A camera that reads codes on the floor hangs over a window in a robot's floor plate, and this part holds it there. Positions are from the optical axis and the plate's top. The camera's flange, 72 mm long and 42 mm wide, seats against a face 77 mm up and has M3 holes at ±30 mm along its length and ±14 mm across. A tube of 75 mm diameter stands round the axis under the lens. The plate has M5 threads at ±61 mm along and ±16 mm across. A guide post's foot begins 69 mm out along the same line, and upright ribs leave 86 mm across. Inside the ribs a toothed belt runs past on both sides, 38 to 58 mm up, and leaves only 57 mm across there. The camera weighs 160 g and must not shake as the robot drives; 1,500 a year.

A bridge over the tube is the shortest support, so I fold a hat from one strip of 3 mm S235, 50 mm wide, laser-cut and then zinc-plated. Its legs stand 87 mm apart inside, which clears the tube by 6 mm on each side and takes the 72 mm flange between them. The top's underside is at 77 mm, so the camera screws straight up against it.

The feet turn outward, where a driver reaches their screws from above. They end 68.5 mm from the axis, only 0.5 mm short of the post's foot, so the folded length has to be held. At 3 mm the sheet gives an M3 thread six turns, and no nuts are needed. Four 5.5 mm holes take the M5 screws.

CAD program (CadQuery, mm):

```python
"""Camera bracket."""

import cadquery as cq

CLEARANCE = 30


def corners(x, y, at=(0, 0)):
    return [(at[0] + a * x, at[1] + b * y) for a in (-1, 1) for b in (-1, 1)]


FLOOR_T = 6
FLOOR_Z = CLEARANCE + FLOOR_T
CAMERA_Z, CAMERA_SCREWS, CAMERA_FEET = 116, [(14, 30), (-14, -30)], corners(16, 61)
BRACKET_T = 3


def hat(half, height, foot, thick, width):
    """Hat bracket that stands on z = 0, centred on y = 0; half is to the mid-line of its legs."""
    inner, outer = half - thick / 2, half + thick / 2
    right = [(outer, height), (outer, thick), (foot, thick), (foot, 0), (inner, 0), (inner, height - thick)]
    return (
        cq.Workplane("XZ")
        .polyline(right + [(-x, z) for x, z in right[::-1]])
        .close()
        .extrude(width / 2, both=True)
        # inside of the bends
        .edges("|Y")
        .edges("not(<X or >X or <Z or >Z)")
        .fillet(thick)
        # outside of the bends
        .edges("|Y")
        .edges("<Z or >Z")
        .edges("not(<X or >X)")
        .fillet(2 * thick)
    )


top = CAMERA_Z - FLOOR_Z
foot_holes = (
    cq.Workplane("XY")
    .pushPoints([(y, x) for x, y in CAMERA_FEET])
    .circle(5.5 / 2)
    .extrude(BRACKET_T)
)
camera_holes = (
    cq.Workplane("XY", origin=(0, 0, top - BRACKET_T))
    .pushPoints(corners(*CAMERA_SCREWS[0][::-1]))
    .circle(3 / 2)
    .extrude(BRACKET_T)
)

result = hat(45, top, 68.5, BRACKET_T, 50).cut(foot_holes).cut(camera_holes)
```
